Please cover the control board on top of a drone's camera suspension against fingers and dust; 20,000 covers a year.

The suspension's base plate is 62 mm square and 2 thick. Take its top as z = 0 and its centre as x = y = 0. Holes for 2.2 mm thread-forming screws, 9.5 long, come through it from below at (±25, 0). The board is 31 x 56, long side along y, with its underside at z = 4.

Rubber dampers 15 mm across stand at (±28, ±28) and need about a millimetre to move. They hold the base under another plate at z = 24.8, which can come 2 mm closer in flight. A lead with a plug that needs an 8 mm hole comes down from that plate at (0, -14). The board's own leads need a loop of slack above it. The cover bears no load beyond handling.

The dampers take the four corners, so the plan is a cross: 62 mm over its arms, with the corners cut back to 19 mm from the middle. That leaves 1.5 mm beside each damper, and the board still fits between the walls. The height of 21.5 mm gives the leads their loop and keeps 3.3 mm to the plate above.

PC-ABS, injection moulded with 1.2 mm walls, is tough enough for handling. Everything lies along the pull, including the 8 mm hole in the roof, so a plain two-part mould parted at the rim will do. The walls have 1 degree of draft.

Two bosses run from the rim up to the roof and take the screws from below in 9 mm deep pilot holes, so no screw shows on top. Inside corners and the bosses' roots are rounded with about half the wall.

The model, in CadQuery:

```python
"""Gimbal cover."""

import math
import cadquery as cq

WALL = 1.2  # shells and covers
COVE, ROOT = WALL / 2, 0.5  # radii inside the shells' corners, and at the roots of ribs and bosses
SMALL_PILOT = 1.75
SMALL_BOSS = 4.6
PLUG_WAY = 8  # a hole that a six-way JST SH plug passes
COVER_H = 21.5
COVER_SCREWS = [(25, 0), (-25, 0)]
GIMBAL_LEAD_Y = -14


def both_sides(half):
    return [*half, *((-x, y) for x, y in reversed(half))]


def posts(places, d, h, slope):
    """Round bosses, or tools for cored holes: d across at z = 0, narrowing upward."""
    cone = cq.Solid.makeCone(d / 2, d / 2 - h * math.tan(math.radians(slope)), h)
    return cq.Workplane("XY").pushPoints(places).eachpoint(cone)


def cover_body(wall=0.0):
    a, b = 19 - wall, 31 - wall
    points = both_sides([(a, -b), (a, -a), (b, -a), (b, a), (a, a), (a, b)])
    outline = cq.Sketch().polygon([*points, points[0]]).vertices().fillet(1.5)
    return cq.Workplane("XY").placeSketch(outline).extrude(COVER_H - wall, taper=1)


room = cover_body(WALL).faces(">Z").edges().fillet(COVE)

cover = (
    cover_body()
    .cut(room)
    .union(posts(COVER_SCREWS, SMALL_BOSS - 0.2, COVER_H - 1, -0.5))
)

# the roots of the screw bosses, under the roof
cover = cover.edges(
    cq.selectors.BoxSelector((-26, -1, COVER_H - WALL - 0.1), (26, 1, COVER_H - WALL + 0.1))
).fillet(ROOT)

# cored holes for thread-forming screws
cover = cover.cut(posts(COVER_SCREWS, SMALL_PILOT, 9, 0.5))

cover = cover.cut(
    cq.Workplane("XY", origin=(0, GIMBAL_LEAD_Y, COVER_H - 2)).circle(PLUG_WAY / 2).extrude(2)
)

result = cover
```
